The pump of a pool-cleaning robot is a single propeller in an upright tube, driven directly by its motor. Heights are from the propeller's seat, upward, in mm.

- Shaft: 6 mm round up to 17.7 above the seat, with two flats 5 apart from 0.5 upward; then an M5 thread. A washer lies under the seat. An M5 lock nut and washer clamp from above at 18.
- Tube bore: 72.6 at the seat, 72.2 at 18. Water enters below the seat and must leave upward.
- The motor gives 0.28 N m at 2,800 rpm and turns anticlockwise seen from above.
- Flow at least 12 m3/h. With a clogged filter the pressure across the propeller may reach 7 kPa.
- Fine sand gets through. Chlorinated water.
- 30,000 a year.

At 2,800 rpm, or 46.7 turns a second, a pitch of 52 mm at the tips and 32 at the hub, 48 on average over the area, would move water at 2.2 m/s without slip. Through the 3,600 mm2 between hub and tips that is 29 m3/h. It leaves room for the slip that pressure brings, down to the 12 asked for. The real flow has to be measured.

Four blades reach a diameter of 69 mm and leave 1.6 to 1.8 mm to the tube, so sand passes. Seen from above they do not overlap, so a plain two-part mould can form them, parted along the blades. A hub that tapered one way only, widest at the seat, would widen downward under the blades by up to 0.13 mm a side, and lock in the lower half. So the hub narrows upward above the blades and downward under them, by 0.7 degrees each way, to 12.4 mm at the seat. Between the blades the parting slopes across the hub, from the low edge of one to the high edge of the next.

At 7 kPa each blade carries about 6 N. Its root, some 2 mm thick, then sees about 14 MPa. Glass-filled PP bears that and does not mind chlorine.

The 13 mm hub is 18 mm high and fills the space between the washers. Its bore has two flats that take the torque, so the nut only clamps.

The model, in FreeCAD:

```python
"""Propeller, upright about the z axis; its seat is at z = 228."""

import FreeCAD as App
import Part
from FreeCAD import Vector

Z = Vector(0, 0, 1)
DRAFT = 0.012  # 0.7 degrees, as a slope
PROP_Z = 228
PROP_H = 18
PROP_R = 34.5
PROP_BLADES = 4
PROP_RISE = 3.3  # of a blade, from its middle to either edge


def polygon(points):
    """A closed wire through the points."""
    return Part.makePolygon(points + points[:1])


def oblong(w, h, z):
    return polygon([Vector(a * w / 2, b * h / 2, z) for a, b in ((-1, -1), (1, -1), (1, 1), (-1, 1))])


def rod(long, d, slope):
    """A round of diameter d at its start, which closes in by `slope`."""
    return Part.makeCone(d / 2, d / 2 - slope * long, long, Vector(0, 0, PROP_Z))


def between_flats(af, d, start, end, slope):
    """A round with two flats, which keeps a connector or a propeller from turning."""
    by = 2 * slope * (end - start)
    flats = Part.makeLoft([oblong(af, d + 2, start), oblong(af - by, d + 2 - by, end)], True, True)
    return rod(end - start, d, slope).common(flats)


def blade_section(r, lower=0, wider=0):
    """A blade where it crosses radius r; left-handed, 52 a turn at the tips and 32 at the hub, so that it lifts the water when it turns about +z and its nut tightens."""
    half, t = 2 + 0.34 * r + wider, 1.3
    rise = -PROP_RISE * half / (half - wider)
    mid = PROP_Z + PROP_H / 2
    if lower:  # all under the blade; from its high edge the side leans out to the next blade's low edge, as the mould parts
        points = [(-half - 4, lower), (half, lower), (half, mid + rise), (-half, mid - rise)]
    else:
        points = [(-half, mid - rise - t), (half, mid + rise - t), (half, mid + rise + t), (-half, mid - rise + t)]
    return polygon([Vector(r, y, z) for y, z in points])


def around(shape):
    """The shape once for each blade."""
    return [shape.rotated(Vector(0, 0, 0), Z, k * 360 / PROP_BLADES) for k in range(PROP_BLADES)]


def make_propeller():
    propeller = rod(PROP_H, 13, DRAFT)
    under = Part.makeLoft([blade_section(r, PROP_Z - 1, -0.1) for r in (2, 8)], True, True)
    propeller = propeller.cut(around(under))
    propeller = propeller.fuse(rod(12.3, 12.4, -DRAFT))  # under the blades the hub narrows downward, to leave the mould's lower half

    # the seam of the round lies opposite the blade, so that the tip is one face
    tips = Part.makeCylinder(PROP_R, PROP_H, Vector(0, 0, PROP_Z)).rotated(Vector(0, 0, 0), Z, 180)
    blade = Part.makeLoft([blade_section(r) for r in (4.4, PROP_R + 1)], True, True).common(tips)
    propeller = propeller.fuse(around(blade))

    propeller = propeller.cut([between_flats(5.38, 6.38, PROP_Z, PROP_Z + PROP_H, slope=0.009), rod(1.2, 7, 0.3)])
    return propeller.removeSplitter()


result = make_propeller()
Part.show(result)
```
